It joins a bottle gripper to a robot's tool flange and takes air from a ring that doesn't turn. Heights run downward from the flange's face; angles start at the flange's pin.

- Flange: rim 50 h8, 11 mm high; four M6 threads on a 40 mm circle at 45°; 6 mm pin at 20 mm radius.
- Air ring round it: bore 55.3, with two O-rings 55 × 2 at −8 and 7.25; air at 2 bar between them.
- Two pipes, M6, leave at ±70°, sloping 45° up and outward from radius 25 at height 34.5. They carry a manifold each.
- Gripper plate: no lower than 65; 25.3 mm centre hole, 6 mm pin at 20 mm radius, four M6 screws from below at 31.5 mm radius, at 12, 168, 192 and 348°.
- Nuts and fittings stand on the plate 31 mm from the axis at ±90°, up to 20 mm high.
- 13 kg hangs here; bending up to 56 N m. 600 a year.

The piece is a spool: a sleeve at the top for the air, a neck, and a foot for the plate. I turn it from 6061-T6 so that sleeve and seal surface share one axis, and drill the rest on the mill.

A skirt reaches 10.3 mm up over the flange's rim and centres on it. Its outside, 55 mm, runs in both O-rings. The wall between is about 2.5 mm.

The air enters between the seals and must reach the pipes without cutting the four flange screws. Two 5 mm ways slope through the body at 43°, each to the pipe on the opposite side, and pass the screw holes with over 2 mm to spare. They cross on the axis, which does no harm since both carry the same air. Only about 1 mm of wall parts them from the flange's seat, so they are drilled in a jig.

The lower O-ring slides over the mouths of these ways when the sleeve is pushed into the air ring. A sharp edge, only 47° at a mouth's lower end, could nick it there, so I round the mouths by 0.2 mm. The rounding ends at about 6.4, and the O-ring bears on the sleeve from about 6.8. A radius of 0.3 mm would reach 6.6, too near for a seal that can shift a little in its groove.

The foot is 76 mm across, 10 mm thick and ends at 55. Two 18 mm reliefs in it clear the nuts and fittings. The flange screws are sunk 8 mm, so the plate lies flat.

CAD program (build123d, mm):

```python
"""Gripper adapter. z = 0 on the flange's face and points down, so TOP faces the gripper plate and UNDER the flange."""

import math
from types import SimpleNamespace as Sizes
from build123d import *

NEAR = TOP = Plane.XY  # sketch: X, Y
FAR = UNDER = Plane((0, 0, 0), (1, 0, 0), (0, 0, -1))  # sketch: X, -Y
CENTRE = (0, 0)


def polar(r, angle, about=CENTRE):
    return (about[0] + r * math.cos(math.radians(angle)), about[1] + r * math.sin(math.radians(angle)))


FIT = 0.03
LEAD = 0.5  # lead-in chamfer
HEAD_PITCH = 62
TOOL_FLANGE = Sizes(d=50, recess=25, bolts=(40, 4, 6, 45), pin=(20, 0))  # ISO 9409-1-40-4-M6
ADAPTER_LENGTH = 55
ADAPTER_FOOT = Sizes(d=76, thick=10, screws=[polar(31.5, a) for a in (12, 168, 192, 348)])  # a key reaches them between the heads
UNION = Sizes(top=-22, screws=-18, foot=9.5, collar=66, rim=76, nose=63, journal=55, skirt=10.3, play=0.3, channel=(58, 9), seals=(-8, 7.25), gland=(58.6, 2.5), port=(35.5, -5.65), rise=30)
AIR_HEADINGS = (70, -70)
AIR_WAY = Sizes(d=5, level=2.5, dip=43, depth=60, edge=0.2)  # in the adapter: its mouth lies between the union's seals, and a wall parts it from the tool flange's seat; edge: the mouth's radius
MANIFOLD = Sizes(d=27, r=73, level=-3, ports=10.5, crown=15, outlets=6)  # r and level: its place about the flange; ports: their radius on its cone
FEED_PIPE = Sizes(d=6, wall=1.5, ends=(4.5, 8), threads=(6, 13))  # how deep it sits in the manifold and in the adapter
PITCH = {3: 0.5, 4: 0.7, 5: 0.8, 6: 1, 8: 1.25, 10: 1.5}
CLEARANCE = {3: 3.4, 4: 4.5, 5: 5.5, 6: 6.6, 8: 9, 10: 11}


def outline(circles, inset=0):
    """The face inside a string drawn round the circles."""
    rings, spans, edges = [(complex(x, y), r - inset) for x, y, r in circles], [], []
    for (a, ra), (b, rb) in zip(rings, rings[1:] + rings[:1]):
        share = (ra - rb) / abs(b - a)
        out = (b - a) / abs(b - a) * complex(share, -math.sqrt(1 - share * share))
        spans.append([(p.real, p.imag, 0) for p in (a + ra * out, b + rb * out, out * 1j)])
    for (start, end, way), (following, _, _) in zip(spans, spans[1:] + spans[:1]):
        edges += [Edge.make_line(start, end), Edge.make_tangent_arc(end, way, following)]
    return Face(Wire(edges))


def oblong(x0, x1, y0, y1, r):
    """The circles of a rectangle with round corners."""
    return [(x1 - r, y1 - r, r), (x0 + r, y1 - r, r), (x0 + r, y0 + r, r), (x1 - r, y0 + r, r)]


def prism(face, z0, z1, at=Plane.XY, draft=0):
    """The face, extruded from z0 to z1 of a plane; it narrows toward z1 by the draft."""
    with BuildPart() as block:
        with BuildSketch(at.offset(z0)):
            add(face)
        extrude(amount=z1 - z0, taper=draft)
    return block.part


def turned(profile, at=Plane.XY):
    """The closed profile of (diameter, z) corners, revolved about a plane's normal."""
    with BuildPart() as part:
        with BuildSketch(Plane(at.origin, at.x_dir, -at.y_dir)):
            Polygon(*[(d / 2, z) for d, z in profile], align=None)
        revolve(axis=Axis(at.origin, at.z_dir))
    return part.part


def block(box, r, z0, z1, at=Plane.XY, draft=0):
    return prism(outline(oblong(*box, r)), z0, z1, at, draft)


def shifted(point, at=Plane.XY):
    return Plane(at.from_local_coords((*point, 0)), at.x_dir, at.z_dir)


def port(r, z, heading, dip):
    """The plane of a slanted port in a round piece: it opens at a radius and a level, toward a heading, and so many degrees toward +Z."""
    out, down = polar(1, dip)
    return Plane((*polar(r, heading), z), (*polar(1, heading + 90), 0), (*polar(out, heading), down))


def circle(bolts, centre=CENTRE):
    d, count, _, first = bolts
    return [polar(d / 2, first + 360 * k / count, centre) for k in range(count)]


def broken(profile, corners_at, size=LEAD):
    """A turned profile with a chamfer at each of the numbered corners."""
    out = []
    for k, (d, z) in enumerate(profile):
        for d2, z2 in (profile[k - 1], profile[(k + 1) % len(profile)]) if k in corners_at else [(d, z)]:
            share = size / (math.hypot((d2 - d) / 2, z2 - z) or 1)
            out.append((d + (d2 - d) * share, z + (z2 - z) * share))
    return out


def bore(at, centre, d, top, floor, fit=False):
    """A round recess; one that fits is H7 and has a lead-in."""
    return Sizes(kind="bore", at=at, points=[centre], d=d, top=top, floor=floor, fit=fit)


def holes(at, level, points, d, depth, through=True, ream=False, cone=0):
    return Sizes(kind="hole", at=at, points=points, d=d, top=level, floor=level - depth, through=through, ream=ream, cone=cone)


def taps(at, level, points, m, depth, through=False, pitch=None):
    return Sizes(kind="tap", at=at, points=points, d=m, top=level, floor=level - depth, through=through, pitch=pitch or PITCH[m])


def arc_slot(r, width, span):
    with BuildSketch() as slot:
        SlotArc(Edge.make_circle(r, start_angle=span[0], end_angle=span[1]), width)
    return slot.sketch


def cutter(f):
    """The solids that a feature takes away."""
    if f.kind in ("face", "pocket"):
        return [block(f.box, 1 if f.kind == "face" else f.r, f.floor, f.top, f.at)]
    if f.kind == "groove":
        return [prism(arc_slot(f.r, f.width, f.span), f.floor, f.top, f.at)]
    profile = [(0, f.top), (f.d, f.top), (f.d, f.floor), (0, f.floor - (f.cone if f.kind == "hole" else 0))]
    if f.kind == "spigot":
        profile = [(f.d, f.floor), (f.outside, f.floor), (f.outside, f.top), (f.d - 2 * f.lead, f.top), *([(f.d, f.top - f.lead)] if f.lead else [])]
    if f.kind == "bore" and f.fit:
        profile[1:2] = [(f.d + 2 * LEAD, f.top), (f.d, f.top - LEAD)]
    if f.kind == "tap" and not f.through:
        profile[3:] = [(f.d - f.pitch, f.floor), (f.d - f.pitch, f.floor - 2.5 * f.pitch), (0, f.floor - 2.5 * f.pitch)]
    if f.kind == "hole" and f.ream and not f.through:
        profile[3:] = [(f.d - 0.2, f.floor), (f.d - 0.2, f.floor - 1), (0, f.floor - 1)]
    return [turned(profile, shifted(point, f.at)) for point in f.points]


def machine(features):
    """Cuts the features from the piece that is being built, one after the other."""
    for feature in features.values():
        add(cutter(feature), mode=Mode.SUBTRACT, clean=False)


FOOT_TOP, HEAD_SEAT, JOURNAL_END = ADAPTER_LENGTH - ADAPTER_FOOT.thick, ADAPTER_LENGTH - 8, UNION.foot + 1
PIPE_FALL = MANIFOLD.r - MANIFOLD.ports - TOOL_FLANGE.d / 2
PIPE_PORTS = [port(TOOL_FLANGE.d / 2, MANIFOLD.level + PIPE_FALL, heading, -45) for heading in AIR_HEADINGS]
GRIPPER_ADAPTER = broken([(0, 1), (TOOL_FLANGE.recess, 1), (TOOL_FLANGE.recess, 0), (TOOL_FLANGE.d + 3 * FIT, 0), (TOOL_FLANGE.d + 3 * FIT, -UNION.skirt), (UNION.journal, -UNION.skirt), (UNION.journal, JOURNAL_END),
                          (TOOL_FLANGE.d, JOURNAL_END), (TOOL_FLANGE.d, FOOT_TOP), (ADAPTER_FOOT.d, FOOT_TOP), (ADAPTER_FOOT.d, ADAPTER_LENGTH),
                          (TOOL_FLANGE.recess - FIT, ADAPTER_LENGTH), (TOOL_FLANGE.recess - FIT, ADAPTER_LENGTH + 4), (0, ADAPTER_LENGTH + 4)], [4, 5, 9, 10, 12], 0.7)
GRIPPER_ADAPTER_CUTS = {**{f"counterbore {k}": bore(TOP, p, 11, ADAPTER_LENGTH, HEAD_SEAT) for k, p in enumerate(circle(TOOL_FLANGE.bolts), 1)},
                        "screws": holes(TOP, HEAD_SEAT, circle(TOOL_FLANGE.bolts), CLEARANCE[6], HEAD_SEAT),
                        "carrier screws": taps(TOP, ADAPTER_LENGTH, ADAPTER_FOOT.screws, 6, ADAPTER_FOOT.thick, through=True),
                        "carrier dowel": holes(TOP, ADAPTER_LENGTH, [TOOL_FLANGE.pin], 6, 7, through=False, ream=True),
                        "flange dowel": holes(UNDER, 0, [TOOL_FLANGE.pin], 6, 7, through=False, ream=True),
                        **{f"nut relief {k}": bore(TOP, (0, side * HEAD_PITCH / 2), 18, ADAPTER_LENGTH, FOOT_TOP - 1) for k, side in ((1, 1), (2, -1))},
                        **{f"pipe port {k}": taps(at, 3, [CENTRE], FEED_PIPE.d, 12) for k, at in enumerate(PIPE_PORTS, 1)},
                        **{f"air way {k}": holes(port(UNION.journal / 2, AIR_WAY.level, heading + 180, -AIR_WAY.dip), 3, [CENTRE], AIR_WAY.d, AIR_WAY.depth + 3, through=False, cone=0.3 * AIR_WAY.d)
                           for k, heading in enumerate(AIR_HEADINGS, 1)}}
profile = GRIPPER_ADAPTER
cuts = GRIPPER_ADAPTER_CUTS

with BuildPart() as piece:
    add(turned(profile))
    machine(cuts or {})
    # The lower O-ring slides over the air ways' mouths in the sleeve's outside, so their edges are rounded
    fillet(piece.edges().filter_by(lambda edge: all(abs(math.hypot(p.X, p.Y) - UNION.journal / 2) < 0.01 and abs(p.Z - AIR_WAY.level) < AIR_WAY.d for p in (edge @ 0, edge @ 0.5))), AIR_WAY.edge)

result = piece.part
```
